Eleven thin sensor leads plug into the front of a circuit board, and a tug on one must not reach its plug. Design the support that they are clamped on. We build one board a year, for indoor use.

Datum: the middle of the board's front edge, on its top face. The board is 94 mm wide and 1.6 mm thick. Its two front standoffs, M3, are at x = ±43, 4 mm behind the edge. The sockets stand in a row centred on x = 0, 7 mm apart and 5.5 mm behind the edge, with plugs 8 mm high.

The leads are 1.6 mm thick. They come in level from the front, with their centres 13.5 mm above the board, and curve down into the plugs. A flat metal strap, 78 × 6 × 2 mm, presses them down from above; two 2.2 mm tapping screws hold it at x = ±24.5.

From x = 9 to 31 the hand's support arm comes in from the front and ends 2 mm short of the board's edge. Its top is 8.4 mm above the board's top face.

The leads cross the board's edge high above it, so the support is a bridge: a beam 94 mm long, 6 mm wide and 5 mm thick, on a leg at each end. It stands just in front of the board, clear of the plugs. The support arm ends under the beam, with 0.7 mm to spare. From each leg a 3 mm thick foot reaches back over the board to the standoff, so the screws that hold the board's front corners hold the bridge too.

Eleven grooves cross the beam in line with the sockets. They are 2 mm wide but only 1.2 mm deep. A 1.6 mm lead stands 0.4 mm proud, and the strap squeezes it before it touches the beam. With only the two screws at x = ±24.5, a squeeze of 0.2 mm is too little to hold the middle leads: with 5 N on each lead, beam and strap bow apart by about 0.4 mm between the screws, and a powder print can be 0.2 mm out by itself. So the beam has pilot holes for two more screws, at x = ±3.5. The screws are then at most 21 mm apart, and the same 5 N opens the gap by less than 0.1 mm, even at the outermost leads. With the print 0.2 mm out, 0.4 - 0.2 - 0.1 = 0.1 mm of squeeze is left. The strap's designer is asked for two more 2.4 mm holes, at x = ±3.5, and two more of the same screws.

The strap's screws cut their own thread in 1.8 mm pilot holes, which lie midway between grooves. PA12 is tough enough for that and doesn't cut the leads. Printed from powder, one piece with legs, feet and grooves needs neither tooling nor supports.

CAD program (OpenSCAD, mm):

```openscad
// Lead clamp: a bridge with a groove for each sensor lead.
//
// The origin is on the board's underside, 27 mm behind its front edge; y points to the back and z up. The brief's datum is at (0, -27, 1.6).

$fn = 96;

CLEAR_3 = 3.4;
LEAD_D = 1.6;  // a sensor lead's diameter
ROWS = [["index base", "middle base", "ring middle", "little base"],  // the sensors' names; only their number counts here, one lead each
        ["index swing", "middle middle", "little middle", "little swing"],
        ["thumb", "index middle", "middle outer"]];
BOARD_W = 94;
BOARD_Y0 = -27;
BOARD_T = 1.6;
SOCKET_PITCH = 7;
SENSOR_SOCKET_Y = -21.5;
PLUG_TOP = 8;
LEAD_TURN = SENSOR_SOCKET_Y - BOARD_Y0;
LEAD_SQUEEZE = 0.4;
LEAD_Z = BOARD_T + PLUG_TOP + LEAD_TURN;
BRIDGE_W = 6;
BRIDGE_T = 5;
BRIDGE_LEG = 7;
BRIDGE_FOOT_T = 3;
BRIDGE_TOP = LEAD_Z + (LEAD_D - LEAD_SQUEEZE) / 2;  // a squeezed lead's centre lies at LEAD_Z
BRIDGE_Y = BOARD_Y0 - BRIDGE_W / 2;
STRAP_PILOT = 1.8;
STRAP_SCREWS = [for (k = [-3.5, -0.5, 0.5, 3.5]) [k * SOCKET_PITCH, BRIDGE_Y]];  // the inner two keep beam and strap from bowing apart
SERVOS = len([for (names = ROWS) for (name = names) name]);
SOCKET_X = [for (k = [0 : SERVOS - 1]) (k - (SERVOS - 1) / 2) * SOCKET_PITCH];
FRONT_HOLES = [for (x = [-43, 43]) [x, BOARD_Y0 + 4]];
eps = 0.01;

module beam() {
    translate([-BOARD_W / 2, BRIDGE_Y - BRIDGE_W / 2, BRIDGE_TOP - BRIDGE_T])
        cube([BOARD_W, BRIDGE_W, BRIDGE_T]);
}

module leg(hole) {
    x = sign(hole[0]) * (BOARD_W - BRIDGE_LEG) / 2;
    translate([x - BRIDGE_LEG / 2, BRIDGE_Y - BRIDGE_W / 2, BOARD_T]) {
        cube([BRIDGE_LEG, BRIDGE_W, BRIDGE_TOP - BOARD_T]);
        cube([BRIDGE_LEG, hole[1] - BOARD_Y0 + BRIDGE_W + BRIDGE_LEG / 2, BRIDGE_FOOT_T]);
    }
}

module groove() {
    width = LEAD_D + LEAD_SQUEEZE;
    depth = LEAD_D - LEAD_SQUEEZE;
    translate([-width / 2, BRIDGE_Y - BRIDGE_W / 2 - eps, BRIDGE_TOP - depth])
        cube([width, BRIDGE_W + 2 * eps, depth + eps]);
}

module hole(d) {
    translate([0, 0, BOARD_T - eps])
        cylinder(d = d, h = BRIDGE_TOP - BOARD_T + 2 * eps);
}

difference() {
    union() {
        beam();
        for (p = FRONT_HOLES) leg(p);
    }
    for (x = SOCKET_X) translate([x, 0, 0]) groove();
    for (p = FRONT_HOLES) translate(p) hole(CLEAR_3);
    for (p = STRAP_SCREWS) translate(p) hole(STRAP_PILOT);
}
```
